Tissue samples are frozen on metal discs, 30 mm across with stems 8 mm thick and 13 mm long, and this plate must cool at least eight of them at once in a chamber at -30 °C. It lies on a flat bracket with M4 threads on the centreline, 87 mm to front and rear of the middle, and over a 10 mm refrigerant pipe that rests on the same bracket: two legs 32 mm either side of the centreline, joined 134 mm ahead of the middle by bends of 15 mm radius and leaving at the rear. A lid with an inside of 83 x 295 mm and 33.5 mm height closes over it; gloved hands lift the discs out, 70% ethanol cleans it, and 400 are needed a year.

Heat has to flow from ten discs into one pipe, so the shelf is a solid plate of milled aluminium. At 80 x 292 mm it leaves 1.5 mm to the lid all round.

The pipe's groove is milled from below, 10 mm deep like the pipe. The two screws thus pull the plate down flat onto the bracket, and at nominal size it just touches the pipe. They don't surely clamp the pipe: a groove milled 0.1 mm too deep leaves it 0.1 mm of play, and there the heat paste has to carry the heat. The groove should therefore become 9.8 mm deep: milled 0.1 mm too deep, it is still 0.1 mm shallower than the pipe, and the screws press plate, pipe and bracket together. Its width of 10.6 mm leaves 0.3 mm each side for heat paste.

The plate is 16 mm thick. That leaves 6 mm of metal over the pipe to spread the cold, and keeps the 13 mm stems 3 mm off the bracket.

The ten holes stand in two rows, 40 mm apart and with 58 mm pitch, so gloved fingers can get round a 30 mm disc. They are 8.2 mm wide, so the stems lift out freely. The screw heads sit in 5 mm deep counterbores between the discs, below the surface.

CAD program (build123d, mm):

```python
"""Freezing shelf. Screwed down onto the refrigerant pipe, which lies in heat paste in its groove."""

from build123d import *

Z = Vector(0, 0, 1)
SHELF = (80, 292, 16)
LOOP = 10
LOOP_BEND = 15
LOOP_HALF = 32
LOOP_FRONT = -134
STATIONS = [(a * 20, b * 58) for a in (-1, 1) for b in range(-2, 3)]
SHELF_SCREWS = [(0, -87), (0, 87)]
STEM = 8


def seats(way, at, points):
    """Places on the plane at that distance along an axis, each facing that way."""
    axis = [abs(c) for c in way].index(1)
    return [Plane((*p[:axis], at, *p[axis:]), z_dir=way).location for p in points]


def holes(d, depth, places):
    with Locations(*places):
        Hole(d / 2, depth)


def flat(size, t, corner, *drilled):
    """A rectangle of sheet on z = 0, with (diameter, points) for its holes."""
    with BuildPart() as plate:
        with BuildSketch():
            RectangleRounded(*size, corner)
        extrude(amount=t)
        for d, points in drilled:
            holes(d, t, seats(Z, t, points))
    return plate.part


with BuildPart() as shelf:
    add(flat(SHELF[:2], SHELF[2], 2, (STEM + 0.2, STATIONS), (4.5, SHELF_SCREWS)))
    holes(8.5, 5, seats(Z, SHELF[2], SHELF_SCREWS))
    with BuildSketch():
        with BuildLine():
            FilletPolyline((-LOOP_HALF, SHELF[1]), (-LOOP_HALF, LOOP_FRONT), (LOOP_HALF, LOOP_FRONT), (LOOP_HALF, SHELF[1]), radius=LOOP_BEND)
        trace(line_width=LOOP + 0.6)
    extrude(amount=LOOP, dir=Z, mode=Mode.SUBTRACT)

result = shelf.part
```
